This column holds up one end of a blank feeder's beam. Heights count from the foot plate's top, x and y from the column's axis, with y along the beam.

- A steel foot plate is fixed on below for good, and a cap plate above, its underside at 1,735 mm. The cap measures 170 mm along x and 220 mm along y, with a window of 110 × 80 mm in its middle, the 80 mm along y.
- Four bolts with 30 mm washers sit under the cap at x ±55, y ±82. A spanner must reach them from below.
- On the +x side, toward the aisle, hang a stop box (M4 screws at y −20, height 1,153 and y 20, height 1,207) and a cable guide (M5, y −25, height 1,480).

A carriage that runs into its end stop pushes 2.5 kN along y, 2,032 mm up. Its overhang adds a steady 270 N m across the beam. The column is raised with a hoist hook. Indoors, oil mist. 12 a year.

The end stop governs, and the washers limit the width along y: they begin 67 mm from the axis. A box section 150 × 100 × 5 in S235, with its 100 mm side along y, leaves 17 mm beside them for the spanner.

If this column took the push alone, as a free cantilever, the stress at its foot would be 2,500 × 2,032 / 76,800 = 66 MPa, against a yield of 235 MPa. The 150 mm side lies across the beam, where the overhang pulls all the time.

Stock section needs only a saw cut at 1,735 mm and a few holes. The 5 mm wall gives the M4 screws seven turns of thread and the M5 screw six, so the box and the guide need no welded bosses. A 35 mm hole in the −y wall, its middle 60 mm under the top, takes the hoist's hook. The cap juts out 60 mm over this hole, so the hook comes down through the cap's window and out through the wall.

CAD program (build123d, mm):

```python
"""Near column."""

from functools import cache
from build123d import *

TUBE_Z = 1240  # over the floor; the beam's height is set from it
BEAM = 200
BOX_WALL = 5
BOX_R = 10
BEAM_Z = TUBE_Z + 650
COLUMN_X = 150
COLUMN_Y = 100
LIFTING_HOLE = (37, 60, 35)  # x, depth under the column's top, diameter
FOOT_T = 20
COLUMN_CAP_T, BEAM_PAD_T = 15, 20
STOP_Z = 1200
STOP_SCREWS = (40, 54)
STOP_GUIDE_Z = 1500
GUIDE_FOOT = 25
COLUMN_TOP = BEAM_Z - BEAM / 2 - BEAM_PAD_T - COLUMN_CAP_T
X, Y, Z = Vector(1, 0, 0), Vector(0, 1, 0), Vector(0, 0, 1)
DOWN = (Align.CENTER, Align.CENTER, Align.MAX)


def at(point, up=Z, ahead=None):
    """A place: the piece's z along up, its x along ahead."""
    up = Vector(up)
    return Location(Plane(Vector(point), x_dir=ahead or (Y if abs(up.X) > 0.9 else X), z_dir=up))


def grid(across, along, x=0, y=0):
    """The four corners of a hole pattern."""
    return [(x + i * across / 2, y + j * along / 2) for i in (-1, 1) for j in (-1, 1)]


def drill(points, out, d, depth):
    """Holes from the face that looks along out."""
    with Locations(*[at(p, out) for p in points]):
        Cylinder(d / 2, depth, align=DOWN, mode=Mode.SUBTRACT)


def box_section(width, height, wall=BOX_WALL, radius=BOX_R):
    with BuildSketch() as tube:
        RectangleRounded(width, height, radius)
        RectangleRounded(width - 2 * wall, height - 2 * wall, radius - wall, mode=Mode.SUBTRACT)
    return tube.sketch


COLUMN_L = COLUMN_TOP - FOOT_T
STOP_HOLES = [(COLUMN_X / 2, y, z) for y, z in grid(*STOP_SCREWS, y=STOP_Z - FOOT_T)[::3]]
STOP_GUIDE_HOLE = (COLUMN_X / 2, -GUIDE_FOOT, STOP_GUIDE_Z - FOOT_T)


@cache
def make_far_column():
    x, depth, d = LIFTING_HOLE
    with BuildPart() as column:
        extrude(box_section(COLUMN_X, COLUMN_Y), amount=COLUMN_L)
        drill([(x, -COLUMN_Y / 2, COLUMN_L - depth)], -Y, d, BOX_WALL)
    return column.part


@cache
def make_near_column():
    """Carries the stop box and a cable guide on its +x side"""
    with BuildPart() as column:
        add(make_far_column())
        drill(STOP_HOLES, X, 4, BOX_WALL)
        drill([STOP_GUIDE_HOLE], X, 5, BOX_WALL)
    return column.part


result = make_near_column()
```
